100,000 a year of a swinging clasp member are needed. It turns on the base of a box and catches a lug on the lid. Datum: its pivot axis, 3.0 mm in front of a flat pad; mm.

- Bearings: round seats of 2.6 in two walls, each 0.8 thick, 12.4 apart over their outsides. Entry gap 2.5.
- The housing between them ends 3.4 in front of the axis and 9.8 above it.
- A leaf spring, 10 wide, lies inside the housing, its face in a plane 0.75 behind the axis. This plane ends 0.2 above the axis; below that the leaf curves back by 45 degrees, on an outside radius of 2, and there it bears on the shut part. The part must press it back on the way between open and shut, by 1.4 at most, with up to 30 N.
- Lug: 12.6 wide, 4.2 out from the pad. Its top is 16.2 above the axis at the pad and rises 7 degrees outward.
- The pad ends 19.7 above the axis. The part may reach 25.
- Pull when shut: 7 N. A fingertip works it.
- Ethanol wipes.

A closed ring keeps bearings and catch at a fixed distance and pulls evenly on both sides. It is blanked from 1.5 mm DC01, bent in one stroke, then trimmed and pierced, so bending scatter does not change that distance. Nickel protects it.

The bar between the seats is necked to 1.4 mm at two journals. Its rear edge lies 1.9 mm behind the axis and acts as a cam: edge-on, it goes 1.15 mm past the spring's plane.

The window is 13.8 mm wide, which clears housing and lug. Its upper edge lies 16.36 mm above the axis, where it meets the sloping lug. The arms are 2.6 mm wide and bow outward. At 3.5 N each and about 2.5 mm off the line of pull, they see some 9 MPa.

The tab lies flat against the pad and ends 23.2 mm above the axis. Its last 3.5 mm stand free for a fingertip, and its crowned outline has no sharp corners.

The part in CadQuery (millimetres):

```python
"""Loop. A closed ring, as it stands when shut: the pivot on the x axis, the arms along +y, z away from the box."""

import math

import cadquery as cq

PLATE_T = 0.8
HOUSING_W = 12.4
LOOP_W, LOOP_T, WINDOW_W, LOOP_R, HEEL_R = 19, 1.5, 13.8, 0.8, 2.5
BAR_FRONT, CAM_L = 1, 1.9  # the pivot bar's edges, before and behind the pivot; the rear one is the cam
JOURNAL_W, NECK_D = 1.4, 2.4  # two necks in the bar, each between two round notches
BAR_TILT = 38  # from upright, with the clasp shut
ARM_ROOT = 1.55  # from the pivot to the first bend
ARM_BENDS = [(-46, 4, 4.5), (-32, 5, 2.8), (40, 1.2, 0)]  # angle, inside radius, straight after it
TAB_SIDE, TAB_RISE, TAB_R = 4, 5.5, 17  # straight side, rise to the crown's point, its radius


def step(point, heading, ahead, left=0):
    """The point so far ahead and to the left of another, for a heading in degrees."""
    c, s = math.cos(math.radians(heading)), math.sin(math.radians(heading))
    return (point[0] + ahead * c - left * s, point[1] + ahead * s + left * c)


def arm_line(depth=0):
    """The side view of the loop's inner face, from the cam to where the tab begins, with the clasp shut.

    Each bend gives its start, middle and end; depth goes from the inner face into the metal.
    """
    points = [step((0, 0), BAR_TILT, y, depth - LOOP_T / 2) for y in (-CAM_L, ARM_ROOT)]
    heading = BAR_TILT
    for angle, radius, straight in ARM_BENDS:
        r = (radius + LOOP_T if angle > 0 else -radius) - depth  # positive to the left
        centre = step(points[-1], heading, 0, r)
        points += [step(centre, heading + turn, 0, -r) for turn in (angle / 2, angle)]
        heading += angle
        if straight:
            points.append(step(points[-1], heading, straight))
    return points


TAB_Y, TAB_Z = arm_line()[-1]
CATCH = TAB_Y + LOOP_R  # the window's edge that goes over the lug

half, heel, shoulder = LOOP_W / 2, -CAM_L - 0.1, CATCH + TAB_SIDE
inner = arm_line() + [(shoulder + TAB_RISE, TAB_Z)]
outer = arm_line(LOOP_T) + [(shoulder + TAB_RISE, TAB_Z + LOOP_T)]

profile = cq.Workplane("YZ").moveTo(*outer[0])
for line in (inner, outer[::-1]):
    profile = profile.lineTo(*line[0])
    for i in (1, 4, 7):
        profile = profile.lineTo(*line[i]).threePointArc(line[i + 1], line[i + 2])
    profile = profile.lineTo(*line[-1])
loop = profile.close().extrude(half, both=True)

# outline, with the crowned thumb tab, and window
plan = (
    cq.Workplane("XY", origin=(0, 0, -LOOP_W))
    .polyline([(-half, heel), (half, heel), (half, shoulder), (0, shoulder + TAB_RISE), (-half, shoulder)])
    .close()
    .extrude(2 * LOOP_W)
    .edges("|Z").edges(">>Y[1]").fillet(LOOP_T)
    .edges("|Z").edges(">Y").fillet(TAB_R)
    .edges("|Z").edges("<Y").fillet(HEEL_R)
)
window = (
    cq.Workplane("XY")
    .box(WINDOW_W, CATCH - BAR_FRONT, 3 * LOOP_W, centered=(True, False, True))
    .edges("|Z").fillet(LOOP_R)
    .translate((0, BAR_FRONT, 0))
)
loop = loop.intersect(plan).cut(window)

# journals
notches = (
    cq.Workplane("XY")
    .transformed(rotate=(BAR_TILT, 0, 0))
    .rarray(HOUSING_W - PLATE_T, JOURNAL_W + NECK_D, 2, 2)
    .circle(NECK_D / 2)
    .extrude(LOOP_T, both=True)
)

result = loop.cut(notches)
```
